Under a pool cleaner, an upright shaft turns a soft eight-bladed rotor at 90 rpm. Your part joins the two, and shields the bearing housing above from hair and leaves. Heights are from the floor, on the shaft's axis.

The shaft is 6 mm hexagon bar, tapped M3 in its lower end at 30. Its lower ball bearing, 10 × 22 × 6, starts at 39.3. The housing's flange is 54 mm across, with its underside at 39.3; three screws at radius 22 have heads down to 36.4 and must be reachable with your part in place. The bowl's ceiling is at 41.8.

The rotor's hub fills 2.5 to 26, is about 38 mm across, and needs 4 mm of soft wall round you. Owners change it by hand.

Torque is 0.03 N m, or 0.81 if the drive jams. Grit, chlorine, no grease. 200,000 a year.

One moulding in acetal can be bearing journal, drive and shield, and acetal wears well in gritty water.

The top is a journal pressed into the bearing's inner ring. It holds a hexagon socket 15 mm deep, and an M3 screw from below draws the shaft against a 2.5 mm web.

The rotor sits on a hexagon 24 mm across flats. At 0.81 N m its large flats load the soft hub gently. Near the foot a collar stands out 0.7 mm on each side: the hub snaps over it and can be pulled off by hand. The hexagon is cored to a wall of 2.3, so it doesn't sink. Two slides form it above the collar.

The disc is 110 mm across, twice the flange, and backs the blades near the hub. Its edge turns up to z 35, well clear of the ceiling. A 6.5 mm hole at radius 23.5, between two blades, lets a screwdriver reach each housing screw in turn.

The part in CadQuery (millimetres):

```python
"""Scrubber disc."""

import math
import cadquery as cq

THIN = 2.5
DRAFT = 0.7  # degrees, on ribs, bosses and bores
HEX_BORE = 6.05
SHAFT_L = 63
M3_CLEAR = 3.3
END_FLOAT = 0.2
DRIVE_BEARING = (10, 22, 6)
PRESS = 0.03  # on the radius of a journal
JOURNAL_R = DRIVE_BEARING[0] / 2 + PRESS
SHAFT_Z = 103
BLADES = 8
BLADE_TOP = 26
DISC_R = 55
CEILING_Z = 41.8
SCRUBBER_SCREW_R = 22
MITRE_WEB = 10


def tan(degrees):
    return math.tan(math.radians(degrees))


def over_corners(across):
    """A hexagon's width over its corners from its width across flats."""
    return 2 * across / math.sqrt(3)


def lofted(*sections):
    """A solid through hexagons, each given as (width across flats, height)."""
    body, level = cq.Workplane("XY"), 0
    for across, height in sections:
        body = body.workplane(offset=height - level).polygon(6, over_corners(across))
        level = height
    return body.loft(ruled=True)


def prism(across, start, end, draft=DRAFT):
    """A hexagon drawn from one height to another, narrowing by the draft."""
    return lofted((across, start), (across - 2 * abs(end - start) * tan(draft), end))


def spin(profile, origin=(0, 0, 0)):
    """A profile of (radius, z) revolved about an upright axis."""
    return cq.Workplane("XZ", origin=origin).polyline(profile).close().revolve(360, (0, 0, 0), (0, 1, 0))


def arrow(inset):
    """The outline of the sunk arrow, moved inward all round."""
    tip = 4.6 - inset * math.hypot(4.8, 4.4) / 4.4
    back, tail = -0.2 + inset, -4.2 + inset
    wing, stem = (tip - back) * 4.4 / 4.8, 1.9 - inset
    return [(tip, 0), (back, wing), (back, stem), (tail, stem), (tail, -stem), (back, -stem), (back, -wing)]


DISC_DRIVE, DISC_FOOT, DISC_WEB = 24, 9, SHAFT_Z - MITRE_WEB - SHAFT_L

low, z = CEILING_Z - THIN, BLADE_TOP
mouth = low + 6

disc = spin([(0, z), (33, z), (35, z + 1.5), (53, z + 4.5), (DISC_R, z + 6), (DISC_R - 0.1, z + 9), (DISC_R - 2.2, z + 9), (DISC_R - 2.5, z + 7), (34, z + 4), (32, z + THIN), (0, z + THIN)])
disc = disc.union(prism(DISC_DRIVE, z, DISC_FOOT))

# The soft rotor snaps over this collar on the disc's hexagon
disc = disc.union(lofted((DISC_DRIVE - 0.3, DISC_FOOT), (DISC_DRIVE + 1, DISC_FOOT + 2), (DISC_DRIVE + 0.98, DISC_FOOT + 3)))
disc = disc.cut(prism(DISC_DRIVE - 4.6, z + THIN, DISC_FOOT + THIN))

# Hub and bearing journal
disc = disc.union(spin([(0, DISC_FOOT + 1), (6.7, DISC_FOOT + 1), (6.3, low - END_FLOAT), (JOURNAL_R, low - END_FLOAT), (JOURNAL_R, low + 5.5), (4.5, mouth), (0, mouth)]))

# A drafted socket for a shaft's end, which a screw draws against its floor
disc = disc.cut(cq.Workplane("XY", origin=(0, 0, DISC_WEB)).polygon(6, over_corners(HEX_BORE)).extrude(3))
disc = disc.cut(prism(HEX_BORE, DISC_WEB + 3, mouth, -0.55))
disc = disc.cut(prism(HEX_BORE + 0.7, mouth, mouth - 0.5, 35))

# Screw hole and the cored hole below it
core_top = DISC_WEB - THIN
disc = disc.cut(cq.Workplane("XY", origin=(0, 0, core_top)).circle(M3_CLEAR / 2).extrude(THIN))
disc = disc.cut(spin([(0, DISC_FOOT), (7.6 / 2, DISC_FOOT), (7.6 / 2 - (core_top - DISC_FOOT) * tan(0.55), core_top), (0, core_top)]))

# Screwdriver hole and sunk arrow, between the blades
between = 180 / BLADES
access = spin([(0, z), (4.4, z), (3.25, z + 1), (3.25, z + THIN), (0, z + THIN)], (SCRUBBER_SCREW_R + 1.5, 0, 0))
disc = disc.cut(access.rotate((0, 0, 0), (0, 0, 1), between))

face = cq.Plane(origin=(-48, 0, z + 3.7), xDir=(-6, 0, 1), normal=(1, 0, 6))
mark = (
    cq.Workplane(face)
    .workplane(offset=-0.5)
    .polyline(arrow(0))
    .close()
    .workplane(offset=0.9)
    .polyline(arrow(0.9 * tan(15)))
    .close()
    .loft(ruled=True)
)
disc = disc.cut(mark.rotate((0, 0, 0), (0, 0, 1), between))

result = disc
```
